Background: two neighbouring links of a robot arm turn against each other with an open seam between them, where grit and carton fibres would collect. A loose filler closes most of it.

Requirements:
- Seam: 2 mm wide between two flat aluminium faces. One link is 190 mm in outside diameter, the other 187. A rubber band 1.5 mm thick lies round the 187 mm link, ends at the seam and brings it to 190 too.
- A spigot 172 mm in diameter crosses the seam in the middle.
- The links turn at up to 120° a second, either way, and the filler must not brake or scratch them.
- It must not stand out beyond the 190 mm link.
- It is slipped over the spigot before the links are joined, and before the spigot's key pin is pressed in: the pin stands out 3.5 mm, and a closed ring that fits the spigot can't pass it.
- 400 a year.

The filler touches whichever face it drifts against, at up to 0.2 m/s on its rim. Acetal is softer than aluminium and slides dry, so it needs no grease that would hold the grit.

A flat ring is all the shape it needs, and laser cutting from sheet suits 400 a year without a tool. It is 1.5 mm thick in the 2 mm seam. The 0.5 mm left over means that the links never clamp it.

The bore is 172.4 mm, so it hangs loosely on the 172 mm spigot and still stays nearly central. The outside is 189 mm, half a millimetre inside the larger link all round. Even when the ring sits 0.2 mm off centre, its edge stays hidden.

It is a filler and no seal: fine dust can still pass.

CAD program (CadQuery, mm):

```python
"""Gap ring 45."""

import cadquery as cq

SEAM = 2  # gap between two links

d = 190
spigot = (172, 16)  # output flange: diameter, length in the next link

bore = spigot[0] + 0.4
outside = d - 1
top = SEAM - 0.5

ring = cq.Workplane("XY").circle(outside / 2).circle(bore / 2).extrude(top)

result = ring
```
